The mouth leads air and dirt from the floor into the duct of a light robot vacuum. Heights are from the floor, and positions from the mouth's centre.

1. It passes through a slot of 56.7 x 8.7 mm in the base, between heights 5 and 6.8.
2. A plate at height 11.5 closes down on it, with an opening of 54 x 6 mm, corners 2.5. This joint must not leak.
3. The air, 1.5 l/s, must rise faster than 3.7 m/s to lift sand.
4. Crumbs up to 4 mm high enter from the front.
5. It must not drag on a flat floor, and must give way to a 2 mm lip.
6. Beside it, 4.5 mm posts stand 33 mm to each side and 4 mm back. A scraper's foot begins 8 mm behind the centre.

Giving way to a lip while sealing against a plate asks for something soft, so the mouth is moulded in TPE with walls of 1.2 mm. The passage matches the plate's opening, 54 x 6 mm, at its foot, and its draft narrows it to 53.8 x 5.8 mm at the top. With its rounded corners it measures 319 mm² at the foot, where 1.5 l/s rises slowest, at 4.7 m/s, and 306 mm² at the top, where it reaches 4.9 m/s.

The sides and back end 1.5 mm above the floor, near enough to draw air along it without touching. Across 50 mm of the front the lip is cut back to 4.6 mm, which lets the crumbs under.

A flange 1.2 mm thick rests on the base and overlaps the slot by about 1.4 mm all round, so the mouth can't fall through. From the base up, flange included, the wall stands 5.2 mm high in a space of 4.7. The plate therefore squeezes it by 0.5 mm, which holds and seals it without glue. The mould parts at the flange.

CAD program (FreeCAD, mm):

```python
"""Suction mouth. z = 0 is the top of the base, at height 6.8 from the floor; the front is at +y."""

import math

import FreeCAD as App
import Part
from FreeCAD import Vector

WALL = 1.8                  # housing walls
DRAFT = 1
UNDERSIDE = 5
FLOOR = UNDERSIDE + WALL
MOUTH_W = 54
MOUTH_L = 6
MOUTH_WALL = 1.2
MOUTH_Z = 1.5
MOUTH_RELIEF = 4.6
PLATE_Z = 11.5
LIP_SQUEEZE = 0.5                           # of mouth and scraper, under the plate


def pads(w, h, r, y, z):
    """The wire of a rectangle centred on (0, y) at height z, with corners of radius r."""
    a, b = w / 2, h / 2
    if not r:
        corners = [Vector(-a, y - b, z), Vector(a, y - b, z), Vector(a, y + b, z), Vector(-a, y + b, z)]
        return Part.makePolygon(corners + corners[:1])
    i, j = a - r, b - r
    up = Vector(0, 0, 1)
    return Part.Wire([
        Part.LineSegment(Vector(-i, y - b, z), Vector(i, y - b, z)).toShape(),
        Part.makeCircle(r, Vector(i, y - j, z), up, 270, 360),
        Part.LineSegment(Vector(a, y - j, z), Vector(a, y + j, z)).toShape(),
        Part.makeCircle(r, Vector(i, y + j, z), up, 0, 90),
        Part.LineSegment(Vector(i, y + b, z), Vector(-i, y + b, z)).toShape(),
        Part.makeCircle(r, Vector(-i, y + j, z), up, 90, 180),
        Part.LineSegment(Vector(-a, y + j, z), Vector(-a, y - j, z)).toShape(),
        Part.makeCircle(r, Vector(-i, y - j, z), up, 180, 270),
    ])


def drafted(w, h, r, start, end, draft=DRAFT, y=0):
    """The outline extruded from start to end, narrowing by the draft."""
    inset = abs(end - start) * math.tan(math.radians(draft))
    narrow = pads(w - 2 * inset, h - 2 * inset, r - inset if r else 0, y, end)
    return Part.makeLoft([pads(w, h, r, y, start), narrow], True, True)


def straight(w, h, r, start, end):
    return Part.Face(pads(w, h, r, 0, start)).extrude(Vector(0, 0, end - start))


def mouth_ring(grow):
    """Width, length and corner radius of the mouth, grown all round."""
    return MOUTH_W + 2 * grow, MOUTH_L + 2 * grow, 2.5 + grow


p = straight(*mouth_ring(2.8), 0, MOUTH_WALL)
for end in (MOUTH_Z - FLOOR, PLATE_Z + LIP_SQUEEZE - FLOOR):
    p = p.fuse(drafted(*mouth_ring(MOUTH_WALL), 0, end))
p = p.removeSplitter()
p = p.cut(drafted(*mouth_ring(0), MOUTH_Z - FLOOR, PLATE_Z + LIP_SQUEEZE - FLOOR, 0.6))
p = p.cut(drafted(MOUTH_W - 4, MOUTH_L, 0, MOUTH_Z - FLOOR, MOUTH_RELIEF - FLOOR, 10, MOUTH_L / 2))

result = p.removeSplitter()
Part.show(result)
```
